Design the pivot that joins a robot's elbow lever to the two links driving it, one on each side.

- Datum: the lever's middle plane; everything is symmetrical about it.
- The lever is 32 mm wide, with a 25 mm reamed bore. A 1 mm shim lies on each side.
- From 17 to 40 mm on each side sits a spherical roller bearing, 25 x 52 x 23 mm. Its inner ring must be clamped.
- Each link reaches from 17 to 42 mm. Its outer lip has a 46 mm hole.
- Load: 30 kN from each link at the peak, both in the same direction, reversing.
- If a bearing breaks up, the near link must not slide off. A separate washer guards the far one.
- The joint is open to overspray and is wiped with solvent.
- It must go in from one side. Yearly number: 300.

Each link pulls at its bearing's middle, 28.5 mm out, which is 12.5 mm from the lever's face. That bends the pin with 30,000·12.5 = 375 N m, or 244 MPa on a 25 mm section. Mild steel would be at its limit, so the pin is 42CrMo4, quenched and tempered, then turned and ground. Chrome keeps off rust and wipes clean.

One end has a head in two steps. A 33 mm land passes through the link's 46 mm hole and clamps the inner ring. Beyond it the head widens to 54 mm, 1 mm clear of the link. It never rubs, but it overlaps the lip by 4 mm all round and catches the link if the bearing fails. The head's face has a shallow ring groove.

The other end stops 0.5 mm short of the far bearing's face. An M10 thread there, 20 mm deep, draws a washer against that ring, so one screw clamps the whole stack.

The model, in build123d:

```python
"""Lever pin."""

from functools import cache
from math import acos, radians, sin, tan
from build123d import *

lead_in = 0.8
link_thick = 25
link_bearing = (25, 52, 23)
lever_shim = 1
lever_half = 16
link_pin_d, link_inner, link_outer = link_bearing[0], lever_half + lever_shim, lever_half + lever_shim + link_bearing[2]
PITCH = {3: 0.5, 4: 0.7, 5: 0.8, 6: 1.0, 8: 1.25, 10: 1.5, 12: 1.75, 16: 2.0}


def legs(points):
    """A closed outline as legs (start, middle of an arc or None, end). A third number rounds the corner, or chamfers it if negative."""
    turns = []
    for before, here, after in zip([points[-1], *points], points, [*points[1:], points[0]]):
        p, size = Vector(*here[:2]), here[2] if len(here) > 2 else 0
        u, v = (Vector(*before[:2]) - p).normalized(), (Vector(*after[:2]) - p).normalized()
        half = acos(max(-1, min(1, u.dot(v)))) / 2
        back = size / tan(half) if size > 0 else -size
        turns.append((p + u * back, p + (u + v).normalized() * (size / sin(half) - size) if size > 0 else None, p + v * back))
    out = []
    for turn, following in zip(turns, [*turns[1:], turns[0]]):
        out += [leg for leg in (turn, (turn[2], None, following[0])) if (leg[2] - leg[0]).length > 1e-6]
    return out


def outline(points, z=0, frame=Location()):
    edges = [Edge.make_line(a, b) if m is None else Edge.make_three_point_arc(a, m, b) for a, m, b in legs(points)]
    return Face(Wire(edges)).moved(frame * Pos(0, 0, z))


def section(profile, frame=Location()):
    """The half section (radius, z) of a round body, for a revolve."""
    return outline(profile, 0, frame * Plane.XZ.location)


def spots(points, z, way=1, frame=Location()):
    """Places for holes and screws on the plane z, their axes pointing out of the face."""
    return [frame * Location((*p[:2], z), (0 if way > 0 else 180, 0, 0)) for p in points]


def holes(piece, places, d, depth, kind="drill", blind=False, pitch=None, point=140):
    """Enters holes in the hole table of the piece being built. Kinds: drill, tap, ream, flat (counterbore), sink, bore, seat (a bore with a lead-in)."""
    r, end = d / 2, depth
    profile = [(0, 0), (r, 0), (r, -depth), (0, -depth)]
    if kind == "sink":
        profile = [(0, 0), (r, 0), (0, -r)]
    elif kind == "seat":
        profile[1:2] = [(r + lead_in, 0), (r, -lead_in)]
    elif kind == "tap" and blind:
        core, end = (d - PITCH[d]) / 2, depth + 2 * PITCH[d]
        profile = [*profile[:3], (core, -depth), (core, -end), (0, -end - core * tan(radians(20)))]
    elif blind and kind != "bore":
        profile[3] = (0, -depth - r / tan(radians(point / 2)))
    cutter = Solid.revolve(section(profile), 360, Axis.Z)
    piece.table = [*getattr(piece, "table", []), *(dict(place=p, d=d, depth=depth, end=end, kind=kind, blind=blind, pitch=pitch, room=cutter.moved(p)) for p in places)]


def done(piece):
    """The piece with the holes of its table cut."""
    part, table = piece.part, getattr(piece, "table", [])
    if table:
        with BuildPart() as drilled:
            add(part)
            add([hole["room"] for hole in table], mode=Mode.SUBTRACT)
        part = drilled.part
    part.table = table
    return part


pin_collar = (16.5, link_inner)
keeper_r, keeper_back, keeper_face, keeper_groove = 27, link_inner + link_thick + 1, link_outer + 7, (30, 42, 2)
keeper = [(pin_collar[0], link_outer, -0.5), (pin_collar[0], keeper_back), (keeper_r, keeper_back, -0.5), (keeper_r, keeper_face, -1)]
lever_pin_profile = [(0, 0.5 - link_outer), (link_pin_d / 2, 0.5 - link_outer, -1), (link_pin_d / 2, link_outer), *keeper, (0, keeper_face)]


@cache
def make_lever_pin():
    """Its head clamps a bearing's inner ring, and stands just clear of the link, which it would keep on if the bearing failed."""
    with BuildPart() as p:
        revolve(section(lever_pin_profile), Axis.Z)
        add(ring(*keeper_groove, keeper_face - keeper_groove[2]), mode=Mode.SUBTRACT)
        holes(p, spots([(0, 0)], 0.5 - link_outer, -1), 10, 20, "tap", True)
    return done(p)


def turned(profile):
    with BuildPart() as p:
        revolve(section(profile), Axis.Z)
    return done(p)


def ring(d, outside, width, z=0):
    return turned([(d / 2, z), (outside / 2, z), (outside / 2, z + width), (d / 2, z + width)])


result = make_lever_pin()
```
